- Job: web of the upright column on which a welding robot's ram slides; 20 a year.
- Datum: column centre line; height 0 at the saddle's dowels.
- Saddle behind: 290 wide, up to +210; an ear on it, from −185 to −95, goes up to +365. 21 mm holes in it take the heads of the lower bearing block's screws. M10 at ±132, heights ±70 and ±155; 12 mm dowels at ±132, height 0.
- Two ribs, 12 × 90, run full height in front, outer faces 238 apart. The carriages sit on welded pads 32.5 thick, the bearing blocks on pads 6 thick, all milled.
- In front: four guide carriages at ±70, heights +250 and +750, each with four M6 on a 35 square. Screw bearing blocks: M8 at ±24, heights −130, −92, +1,072, +1,110; 10 mm dowels at −111 and +1,091. Limit switches at −57, heights −30 and +1,010, M4 28 apart; their cables come from behind at −95, height +490, through a bush for a 14 mm hole.
- On top, at +1,260: lift drive, M8 at ±60, 6 mm dowels at ±35.
- Behind: cable bracket, M8 at −40 and −15, heights +445 and +555. Coupling screws at +1,194 and +1,242 need a key.
- Load: 10 kN upward if the ram strikes.

Nearly everything on the lift is located from this plate, so its holes matter more than its outline. I laser-cut the blank from 15 mm S235, weld the column, and only then drill, ream and tap, working from the milled pads. Welding distortion then can't shift the pattern.

The plate is 1,440 long, from −180 to +1,260. Its foot is 290 wide, so that the saddle's screws stand outside the ribs: a 16 mm head at 132 clears the rib by 5. Just below the saddle's top it narrows to 238, flush with the ribs.

Carriages and bearing blocks are screwed from behind through clearance holes, since the ram covers the front. Two 14 mm holes let a key reach the coupling's set screws, and another passes the switch cables.

The 15 mm edge is thick enough for the drive's M8 threads, 16 deep, and its dowels. If the ram strikes, the saddle's two dowels carry 10,000 / (2 × 113) = 44 MPa in shear.

CAD program (CadQuery, mm):

```python
"""Back plate. Web of the column. Its foot is screwed and dowelled to the saddle outside the ribs; the guide and bearing blocks are screwed from behind.
Origin in the middle of the lower edge, on the rear face, 180 below the saddle's dowels; y points up and z forward. Heights in the program count from the floor, with those dowels at 2230."""

import cadquery as cq

SIDES = (1, -1)
PITCH = {4: 0.7, 8: 1.25}  # ISO metric coarse threads
CLEAR = {6: 6.6, 8: 9, 10: 11}  # ISO 273 clearance holes


def row(count, pitch, middle=0):
    return [middle + (k - (count - 1) / 2) * pitch for k in range(count)]


def grid(xs, ys):
    return [(x, y) for x in xs for y in ys]


def pair(distance, middle=0):
    return row(2, distance, middle)


GUIDE_25_HOLES = (35, 35)
Z_COUPLING_SCREWS = 48
SWITCH_HOLES = pair(28)
Y_RAIL_ZS = (2075, 2385)
BEAM_MID = sum(Y_RAIL_ZS) / 2
SADDLE_W = 290
SADDLE_ZS = (2020, 2440)
BACK_W = 238
BACK_T = 15
COLUMN_ZS = (2050, 3490)
BACK_SCREWS, BACK_DOWELS = (grid(pair(264), zs) for zs in ((*Y_RAIL_ZS, *pair(140, BEAM_MID)), [BEAM_MID]))
Z_RAIL_XS = pair(140)
Z_BLOCK_ZS = (2480, 2980)
Z_SWITCHES = grid([-57], (2200, 3240))
Z_SWITCH_PORT = (-95, 2720)
Z_SWITCH_PORT_D = 14
BEARING_BLOCK_ZS = (3380, 2060)
BEARING_BLOCK_SCREWS, BEARING_BLOCK_DOWELS = (grid(pair(48), downs) for downs in ((-40, -78), [-59]))
BEARING_BLOCK_FIXINGS, BEARING_BLOCK_PINS = ([(x, z + s * down) for s, z in zip(SIDES, BEARING_BLOCK_ZS) for x, down in points] for points in (BEARING_BLOCK_SCREWS, BEARING_BLOCK_DOWELS))
Z_BLOCK_SCREWS = [p for x, z in grid(Z_RAIL_XS, Z_BLOCK_ZS) for p in grid(pair(GUIDE_25_HOLES[1], x), pair(GUIDE_25_HOLES[0], z))]
COUPLING_Z = 3448
Z_DRIVE_SCREWS, Z_DRIVE_DOWELS = (grid(pair(span), [0]) for span in (120, 70))
OUTRIGGER_SCREWS = grid((-40, -15), pair(110, 2730))


def tap(places, m, depth):
    """A blind thread, over a tap drill that goes two pitches deeper."""
    core, deep = (m - PITCH[m]) / 2, depth + 2 * PITCH[m]
    cutter = turned((0, 0), (m / 2, 0), (m / 2, -depth), (core, -depth), (core, -deep), (0, -deep - 0.6 * core))
    return places.eachpoint(lambda loc: cutter.moved(loc), True)


def ream(places, diameter, depth):
    """A blind hole for a dowel, which ends in the drill's point."""
    cutter = turned((0, 0), (diameter / 2, 0), (diameter / 2, -depth), (0, -depth - 0.3 * diameter))
    return places.eachpoint(lambda loc: cutter.moved(loc), True)


def both_sides(*points):
    return [*points, *[(-x, y) for x, y in points[::-1]]]


def turned(*profile):
    """A solid of revolution about z, from (radius, z) corners."""
    return cq.Workplane("XZ").polyline(profile).close().revolve(360, (0, 0, 0), (0, 1, 0)).val()


def switch_holes(centres):
    return [(x, z + along) for x, z in centres for along in SWITCH_HOLES]


low, top = COLUMN_ZS
plate = (
    cq.Workplane("XY", origin=(0, -low, 0))  # heights count from the floor
    .polyline(both_sides((SADDLE_W / 2, low), (SADDLE_W / 2, SADDLE_ZS[1] - 30), (BACK_W / 2, SADDLE_ZS[1]), (BACK_W / 2, top)))
    .close()
    .extrude(BACK_T)
)
for points, diameter in (
    (BACK_SCREWS, CLEAR[10]),
    (BACK_DOWELS, 12),
    (Z_BLOCK_SCREWS, CLEAR[6]),
    (BEARING_BLOCK_FIXINGS, CLEAR[8]),
    (BEARING_BLOCK_PINS, 10),
    ([Z_SWITCH_PORT], Z_SWITCH_PORT_D),
    (grid([0], pair(Z_COUPLING_SCREWS, COUPLING_Z)), 14),  # ways to the coupling's set screws
    (OUTRIGGER_SCREWS, 8),
):
    plate = plate.pushPoints(points).circle(diameter / 2).extrude(BACK_T, combine="cut")

front = cq.Workplane("XY", origin=(0, -low, BACK_T))
upper_edge = cq.Workplane(cq.Plane(origin=(0, top - low, BACK_T / 2), xDir=(1, 0, 0), normal=(0, 1, 0)))
plate = (
    plate.cut(tap(front.pushPoints(switch_holes(Z_SWITCHES)), 4, 10))
    .cut(tap(upper_edge.pushPoints(Z_DRIVE_SCREWS), 8, 16))
    .cut(ream(upper_edge.pushPoints(Z_DRIVE_DOWELS), 6, 14))
)

result = plate
```
